- Fixed contact of an off-circuit tap changer: takes the current from one tap lead to sliding bridges.
- Datum: back face of a 10 mm laminate bar. Its holes are 22.2 mm round with flats 20.4 apart along the row, at 36 pitch.
- In front: a moulded nut, M22 × 1.5 and 20 long, bears on the bar. Beyond it the 120 mm² copper lead is crimped in a tube 20 outside, 15.5 inside, 35 deep.
- Behind: two bridges slide along the row, touching 14 above and below the axis, from 5.8 behind the bar. A moving block passes 14 behind the bar.
- One in three also holds a 0.5 mm strip against the bar's back.
- Each bridge presses with 86 N; a pair climbing on pushes 157 N along the row.
- 400 A, 6 kA for 2 s; density no higher than in the lead.
- At least 15 mm of oil between neighbours.
- Oil at 110 °C.
- 5,400 a year.

Current and the gap to the next tap decide this part. It is turned from copper bar, then two flats are milled.

The head is 28 mm in diameter, so its crowns meet the bridges 14 mm from the axis. It is 12 mm long. The bridges cover the last 6 mm or so, and 2 mm stays free to the moving block, or 1.5 mm with the strip fitted.

Flats 20.2 mm apart run over head and shank. They leave 36 − 20.2 = 15.8 mm of oil between neighbours, where full round heads would leave 8 mm. They also stop the stud turning in the bar while the nut is tightened.

The crimp barrel has 125 mm² of copper: 400 / 125 = 3.2 A/mm², against 3.3 in the lead. At 20 mm outside it is just under the thread's root, so the nut passes over it. The bore's drill point ends 4 mm short of the thread, which leaves the shank solid.

CAD program (CadQuery, mm):

```python
"""Stud."""

import math
import cadquery as cq

BAR_T = 10
STUD_D = 22
STUD_LEAD = 1.5
STUD_L = 75
HEAD_D, HEAD_L = 28, 12
STUD_AF = 20.2  # flats on head and shank key the stud in the bar, take a spanner and leave 15.8 between taps
BARREL_D, BARREL_BORE, BARREL_DEPTH = 20, 15.5, 35  # crimp barrel for a 120 mm2 lead
NUT_L = 20


def point_of(d):
    """Length of a 118 degree drill's point."""
    return d / 2 / math.tan(math.radians(59))


def turned(outline):
    """A solid about Z from its half section, as (diameter, z)."""
    return (
        cq.Workplane("XZ")
        .polyline([(d / 2, z) for d, z in outline])
        .close()
        .revolve(360, (0, 0, 0), (0, 1, 0))
    )


STUD_THREAD = (BAR_T - STUD_LEAD, BAR_T + NUT_L + 1)
BARREL_Z = STUD_THREAD[1] + 1
STUD_OUTSIDE = [(BARREL_D - 1, STUD_L), (BARREL_D, STUD_L - 0.5), (BARREL_D, BARREL_Z), (STUD_D, STUD_THREAD[1]), (STUD_D, 0), (HEAD_D - 1, 0), (HEAD_D, -0.5)]
BORE_Z = STUD_L - BARREL_DEPTH
STUD_BORE = [(0, BORE_Z - point_of(BARREL_BORE)), (BARREL_BORE, BORE_Z), (BARREL_BORE, STUD_L - 0.5), (BARREL_BORE + 1, STUD_L)]

stud = turned([*STUD_BORE, *STUD_OUTSIDE, (HEAD_D, 0.5 - HEAD_L), (HEAD_D - 1, -HEAD_L), (0, -HEAD_L)])
stud = stud.intersect(cq.Workplane("XY").box(STUD_AF, 2 * HEAD_D, 3 * STUD_L))

result = stud
```
